A drive on the side of a welding positioner is hidden by an arched cover of 2 mm sheet steel, 410 mm long, and this piece is the edge by which the cover is held to the machine's upright. From the drive's axis, the cover's outside is an arch of 145 mm radius whose straight sides run down to 235 mm below; a separate floor closes it there. The upright is flat, 350 mm wide, with a round top of 175 mm radius. A lifting tab 40 mm wide sticks out of it, its underside 160 mm above the axis. An M12 eye bolt stands in the tab, 41 mm out from the upright, and the tip of its shank comes out below, 154.5 mm above the axis. Only the cover's own weight has to be borne, among spatter and dust, and the cover comes off for service. 150 a year.

The cover's edge is too thin to take screws, so it gets a flat flange. I cut it by laser from 3 mm DC01, the cover's own steel, so the two weld together and are painted as one.

Its inner edge follows the sheet's inside at 143 mm, so the sheet stands wholly on it. Its outer edge is at 165 mm, 10 inside the upright's round top. At the top that would run into the lifting tab, so it is cut flat at 152 mm, 8 below the tab. So it also passes under the eye bolt's tip, with 2.5 mm to spare, when the cover is slid on or drawn off.

The bottom stays open, since the cover's floor ends there. Six 6.6 mm holes lie 12 mm outside the sheet: two on the arch at 45 degrees, and two down each side. There a button head of M6 clears the wall by almost 7 mm, and every screw can be reached from outside.

The model, in CadQuery:

```python
"""Tilt cover rim."""

import math
import cadquery as cq

CLEAR = {3: 3.4, 4: 4.5, 5: 5.5, 6: 6.6, 8: 9, 10: 11, 12: 13.5}  # ISO 273 medium


def grid(xs, ys):
    return [(x, y) for y in ys for x in xs]


SKIN = 2
RIM_T = 3
RIM_W = 20
RIM_SCREW_AT = 12
COVER_DROP = 235  # the cover's floor, under the drive's axis
COVER_RADIUS = 145
RIM_TOP = 152
COVER_SCREW_M = 6  # button heads
TILT_RIM_ANGLES = (45, 135)
RIM_SCREW_DROPS = (60, 200)


def rim_bolts(radius, angles):
    r = radius + RIM_SCREW_AT
    top = [(r * math.cos(math.radians(a)), r * math.sin(math.radians(a))) for a in angles]
    return top + grid([-r, r], [-d for d in RIM_SCREW_DROPS])


TILT_RIM_BOLTS = rim_bolts(COVER_RADIUS, TILT_RIM_ANGLES)


def arch(radius, drop):
    return (
        cq.Workplane("XY")
        .moveTo(-radius, 0)
        .lineTo(-radius, -drop)
        .lineTo(radius, -drop)
        .lineTo(radius, 0)
        .threePointArc((0, radius), (-radius, 0))
        .close()
    )


rim = (
    arch(COVER_RADIUS + RIM_W, COVER_DROP)
    .extrude(RIM_T)
    .cut(arch(COVER_RADIUS - SKIN, COVER_DROP).extrude(RIM_T))
    .cut(
        cq.Workplane("XY", origin=(0, RIM_TOP, 0))
        .box(2 * COVER_RADIUS, RIM_W, RIM_T, centered=(True, False, False))
    )  # flat under the eye bolt
)
rim = (
    rim.faces(">Z")
    .workplane(origin=(0, 0, RIM_T))
    .pushPoints(TILT_RIM_BOLTS)
    .hole(CLEAR[COVER_SCREW_M])
)

result = rim
```
